Design the side frame that closes an electric gripper and holds its tilt by friction. Datum: tilt axis and gripper's mid-plane; X toward the tips, depth outward.

- Inner face at 15.5 mm on three posts, M3 screws, at (-8, ±20) and (44, 0).
- Slides last over jaw pins, 5 mm, at (16.2, ±16) and link pins, 4 mm, at (12.2, ±24).
- Pinion bush on the axis: 8 mm outside, flange 12 x 1 mm, flush inside.
- Fork eye: 29 mm bore, arm 35 mm wide, depth 19 to 22 mm, between 0.5 mm friction washers. The fork's inner radius is 28.2 mm.
- Two M4 screws at (0, ±9.5) clamp it with 420 N each.
- Stops at 45° each way; a blow of 195 N at the tips, 122 mm out.
- Circuit board: underside at 21 mm, M2 screws at (25, ±21).
- Wires pass at (-10.5, 0) and (35, 0).
- 100 a year.

Everything here is located from one plate, so it is milled from both sides out of 7075-T6 and hard anodised, because the fork turns on it.

The plate is 3 mm thick. A 28.9 mm trunnion rises to 22.2 mm and carries the fork eye. It also gives the two M4 clamping screws 6.7 mm of thread.

Two lugs, each 9.5 x 3 mm, stand where the fork's edge arrives at 45°. The blow makes 195 x 0.122 = 24 N m. At 10.75 mm from the axis that is 2.2 kN on one lug, 2 mm above the plate: 4,430 N mm / 14.25 mm³ = 310 MPa. 7075-T6 yields at about 500.

Jaw and link pins get 0.05 mm of play, because the frame must slide over four of them at once. The bush's flange lies in a 1 mm recess. Two 5 mm bosses hold the board 2.5 mm off the plate, and 6 mm holes pass the wires.

The part in CadQuery (millimetres):

```python
"""Board frame. Depth runs toward -Z from the gripper's mid-plane: the inner face is at Z = -15.5."""

import cadquery as cq

TILT_RANGE = 45
PLAY = 0.05  # running fit
CLEARANCE = {2: 2.4, 2.5: 2.9, 3: 3.4, 4: 4.5}
SUNK_HEAD = 2.24  # ISO 10642 head, in diameters
BUSH_FLANGE_T = 1
WIRE_HOLE = 6
BODY_R, BODY_SHOULDER, BODY_FRONT, NOSE_X, PALM_R = 27.5, 32, (41, 11), 39, 12
FRAME_IN = 15.5
FRAME_OUT = 18.5
TRUNNION_D = 29
TRUNNION_END = 22.2
FORK_W = 35
FRICTION_SCREWS = [(0, -9.5), (0, 9.5)]
TILT_STOP_X, TILT_STOP_T = (-15.5, -6), 3  # lugs along the fork's edge at each end of its swing
POSTS = [(-8, 20), (-8, -20), (44, 0)]
LEAD_PASS, MOTOR_PASS = (-10.5, 0), (35, 0)
BOARD_SCREWS = [(25, -21), (25, 21)]
BOARD_UNDER = 21
PINION_BUSH = (6, 8, 6, 12)
JAW_AT = (16.2, 16)
JAW_PIN = 5
LINK_AT = (-4, 8)
LINK_PIN = 4


def level(z):
    return cq.Workplane("XY", origin=(0, 0, z))


def boss(d, z0, z1, *spots):
    return level(z0).pushPoints(spots or [(0, 0)]).circle(d / 2).extrude(z1 - z0)


def both(half):
    return -half, half


JAW_PIVOTS = [(JAW_AT[0], y) for y in both(JAW_AT[1])]
LINK_PIVOTS = [(JAW_AT[0] + LINK_AT[0], y) for y in both(JAW_AT[1] + LINK_AT[1])]

x, y = BODY_FRONT
frame = (
    level(-FRAME_OUT)
    .moveTo(0, BODY_R)
    .lineTo(BODY_SHOULDER, BODY_R)
    .lineTo(x, y)
    .lineTo(x, -y)
    .lineTo(BODY_SHOULDER, -BODY_R)
    .lineTo(0, -BODY_R)
    .threePointArc((-BODY_R, 0), (0, BODY_R))
    .close()
    .extrude(FRAME_OUT - FRAME_IN)
    .edges("|Z")
    .filter(lambda corner: corner.Center().x > 1)
    .fillet(10)
    .union(boss(2 * PALM_R, -FRAME_OUT, -FRAME_IN, (NOSE_X, 0)))
    .union(boss(TRUNNION_D - 2 * PLAY, -TRUNNION_END, -FRAME_OUT))
    .union(boss(5, -BOARD_UNDER, -FRAME_OUT, *BOARD_SCREWS))
)

# tilt stops
for way in (-1, 1):
    stop = (
        level(-TRUNNION_END)
        .center(sum(TILT_STOP_X) / 2, way * (FORK_W + TILT_STOP_T) / 2)
        .rect(TILT_STOP_X[1] - TILT_STOP_X[0], TILT_STOP_T)
        .extrude(TRUNNION_END - FRAME_OUT)
        .edges("|Z")
        .fillet(1)
        .rotate((0, 0, 0), (0, 0, 1), -way * TILT_RANGE)
    )
    frame = frame.union(stop)

for d, spots in (
    (JAW_PIN + PLAY, JAW_PIVOTS),
    (LINK_PIN + PLAY, LINK_PIVOTS),
    (WIRE_HOLE, [LEAD_PASS, MOTOR_PASS]),
    (4, FRICTION_SCREWS),
    (2, BOARD_SCREWS),
):
    frame = frame.copyWorkplane(level(-FRAME_IN)).pushPoints(spots).hole(d)

frame = (
    frame.copyWorkplane(level(-FRAME_IN))
    .pushPoints([(0, 0)])
    .cboreHole(PINION_BUSH[1], PINION_BUSH[3] + 0.5, BUSH_FLANGE_T)
)

# the posts' screws are sunk in the outer face, which looks down
outer_face = cq.Workplane(cq.Plane(origin=(0, 0, -FRAME_OUT), xDir=(1, 0, 0), normal=(0, 0, -1)))
frame = (
    frame.copyWorkplane(outer_face)
    .pushPoints([(px, -py) for px, py in POSTS])
    .cskHole(CLEARANCE[3], SUNK_HEAD * 3, 90)
)

result = frame
```
